A servo is screwed to a wooden plate through rubber grommets that isolate it from vibration. If the screw is driven hard it flattens the rubber, and the isolation is gone. We need a small stop inside each grommet that prevents this: four per servo, 240,000 a year.

Measure from the plate's surface. The grommet, fitted in the servo's tab, stands 4.1 mm high and should end up squeezed by 0.2 mm. Its hole is 2.8 mm in diameter, and its top face is 6 mm wide. The wood screw is 2.1 mm in diameter with a 5.2 mm head. The stop has to take the screw's full tightening force without sinking into the rubber at the top. It must also stay in the grommet while the user lines up the screw.

A short tube with a flange does it, and at 240,000 a year the cheapest way is to draw it from strip. I use C260 brass, which draws deep without cracking, 0.2 mm thick.

The length is what matters. From the flange's rubber side to the tube's far end it measures 3.9 mm, so the screw comes up solid when the 4.1 mm grommet has been squeezed by 0.2 mm.

The tube is 3 mm outside, 0.2 mm more than the rubber's hole, and so the grommet holds it. It is pushed in from below, so that the flange lies on the wood. The other way up, the tube's rounded end would stand on a flat of only 1.3 mm². At a pull of 100 N, which this screw easily reaches, that is 78 N/mm²: the end would sink into the plate and the rubber would be squeezed further. The 4.8 mm flange has a flat of 7.9 mm² and brings the pressure down to 13 N/mm². At the top the screw's 5.2 mm head stops on the tube's end, where brass bears the 78 N/mm² easily, and covers the rubber round it.

The bottom of the drawn cup isn't cut away but pierced to 2.15 mm. The lip that remains guides the 2.1 mm screw and carries its head, and the rounded edge leads the tube into the rubber.

The model, in build123d:

```python
"""Eyelet. A drawn cup whose bottom is pierced out; z = 0 is the flange's underside, which bears on the rubber. Modelled flange up; it is fitted the other way up, with the flange on the wood."""

from build123d import *

TAB_Z = 27.5
TAB_TOP = 30
GROMMET_FLANGE = 0.8
GROMMET_GRIP, GROMMET_SQUEEZE = 0.1, 0.2  # its groove is narrower than the tab is thick, and the eyelet stops the screw at this squeeze
GROMMET_HEIGHT = TAB_TOP - TAB_Z - GROMMET_GRIP + 2 * GROMMET_FLANGE
EYELET_D, EYELET_FLANGE, EYELET_WALL, EYELET_BEND, EYELET_NOSE, EYELET_HOLE = 3, 4.8, 0.2, 0.3, 0.05, 2.15
EYELET_LENGTH = GROMMET_HEIGHT + GROMMET_GRIP - GROMMET_SQUEEZE + EYELET_WALL


def level(z):
    return Plane.XY.offset(z)


def disc(d, z, *places):
    with BuildSketch(level(z)) as outline:
        with Locations(*places or [(0, 0)]):
            Circle(d / 2)
    return outline.sketch


r, t, end = EYELET_D / 2, EYELET_WALL, EYELET_WALL - EYELET_LENGTH
with BuildPart() as eyelet:
    with BuildSketch(Plane.XZ) as half:
        Polygon((0, end), (r, end), (r, 0), (EYELET_FLANGE / 2, 0), (EYELET_FLANGE / 2, t), (r - t, t), (r - t, end + t), (0, end + t), align=None)
        for corner, radius in (((r, 0), EYELET_BEND), ((r - t, t), EYELET_BEND + t), ((r - t, end + t), EYELET_NOSE), ((r, end), EYELET_NOSE + t)):
            fillet(half.vertices().sort_by_distance(corner)[0], radius)
    revolve(axis=Axis.Z)
    extrude(disc(EYELET_HOLE, 0), -EYELET_LENGTH, mode=Mode.SUBTRACT)

result = eyelet.part
```
